There's a 0.5 mm gap between the fixed and the turning half of each wrist joint, and workshop dust gets in. I need something that covers it.

Measured along the joint's axis, the turning collar is Ø75 and its face is at 2 mm. The fixed housing begins at 2.5 mm with a seat of Ø73, which ends at a shoulder, Ø75, at 6.5 mm. The cover stays on the housing and mustn't rub on the collar, which turns at up to 180°/s. It may stand up to 1 mm proud of Ø75. A fitter should be able to replace it by hand. Oil mist is light, temperature 10 to 35 °C. 300 pieces a year.

A plain elastic ring does this without any fastener. It is cut to length from EPDM sleeve, so there is no mould. EPDM swells in oil; with only light mist and a piece that is replaced by hand, that is accepted. But growth of 1.4 %, about 4 % by volume, takes up all the stretch that holds the ring. One that turns loosely on its seat can creep onto the collar, and must be replaced.

The free bore is Ø72 on a Ø73 seat. That 1.4 % of stretch holds the ring in place and still lets a fitter roll it on. It is a closed ring, so a new one comes on from the arm's free end, with the tool and its cables off. A wrist joint that it passes on the way measures about 310 mm round on the slant, against the ring's 226 mm; that is a stretch of some 40 %, which EPDM stands easily. The wall is 1.5 mm, so on its seat the ring stands about 0.5 mm proud of its neighbours.

It is 4.3 mm wide. One edge lies against the housing's shoulder at 6.5 mm; the other reaches to 2.2 mm, past the housing's end. That narrows the open gap from 0.5 to 0.2 mm and keeps the rubber off the turning collar. Chips and coarse dust stay out; finer dust still gets through, and it is left to the lip seal in the housing, just behind the gap, to keep it from the gear.

The model, in CadQuery:

```python
"""Small band."""

import cadquery as cq

COLLAR = 2  # bright edge of the output flange
BAND_END = 6.5
BAND_T = 1
BAND_GRIP = 0.5  # how far a rubber ring's free bore lies inside its seat

neck_d = 75
ring_seat_d = neck_d - 2 * BAND_T

BAND_SPAN = (COLLAR + 0.2, BAND_END)
start, end = BAND_SPAN

result = (
    cq.Workplane("XY", origin=(0, 0, start))
    .circle(neck_d / 2)
    .circle(ring_seat_d / 2 - BAND_GRIP)
    .extrude(end - start)
)
```
